Two gears of a servo turn independently on one fixed pin, and I need that pin. Heights start at the underside of the lower bush.

Lower bush: bore 2.0 H7, 0 to 2.4 mm; the pin must stay fast in it. First gear: 2.45 to 5.35 mm, bore 2.0. Second gear: bore 2.0 from 5.4 to 11.1 mm. Upper bush: bore 2.0 H7, 11.2 to 14.2 mm, closed above; it is lowered over the pin blind, when the case is shut.

At stall the second gear pushes sideways with 290 N, centred at 8.5 mm. The first gear's pinion has a root of only 3.09 mm, so the bores can't grow. The pin runs in grease, and a bent one strips the train. Quantity: 60,000 a year.

Bending decides the material. Between the bush faces, 8.8 apart, 290 N leaves 89 N at the lower bush and 89 × 6.1 = 543 N mm in the pin. At 1.985 across that is about 700 MPa. Mild steel would stay bent, so the pin is 100Cr6, cold-headed, hardened and ground.

It has two diameters. The lowest 2.2 mm is 2.0 s6, 2.014 to 2.020 across and drawn at 2.017, to be a press in the lower bush. An H7 bore measures 2.000 to 2.010, so with a foot of 2.01 the press would run from 0.01 down to nothing; s6 leaves a press of 0.004 to 0.020. The rest is 1.985, so gears and upper bush slide on with 0.015 of play, and the press fit never has to pass through a gear.

At 14.0 long it ends 0.2 below the upper seat's roof and uses nearly all of that bush. Both ends have 0.3 chamfers: one starts the press, the other finds the upper bush when the case is closed.

CAD program (OpenSCAD, mm):

```openscad
// Long pin.

$fn = 96;

LEAD_IN = 0.3;
BORE_D = 2.0;
PIN_PLAY = 0.015;
PIN_PRESS = 0.017;  // middle of s6, 0.014 to 0.020; an H7 bore may be 0.010 over
LONG_PIN_L = 14.0;
PIN_D = BORE_D - PIN_PLAY;
PIN_FOOT_D = BORE_D + PIN_PRESS;
PIN_FOOT_L = 2.2;

module pin(length, foot) {
    rotate_extrude()
        polygon([
            [0, 0],
            [PIN_FOOT_D / 2 - LEAD_IN, 0],
            [PIN_FOOT_D / 2, LEAD_IN],
            [PIN_FOOT_D / 2, foot],
            [PIN_D / 2, foot],
            [PIN_D / 2, length - LEAD_IN],
            [PIN_D / 2 - LEAD_IN, length],
            [0, length]
        ]);
}

pin(LONG_PIN_L, PIN_FOOT_L);
```
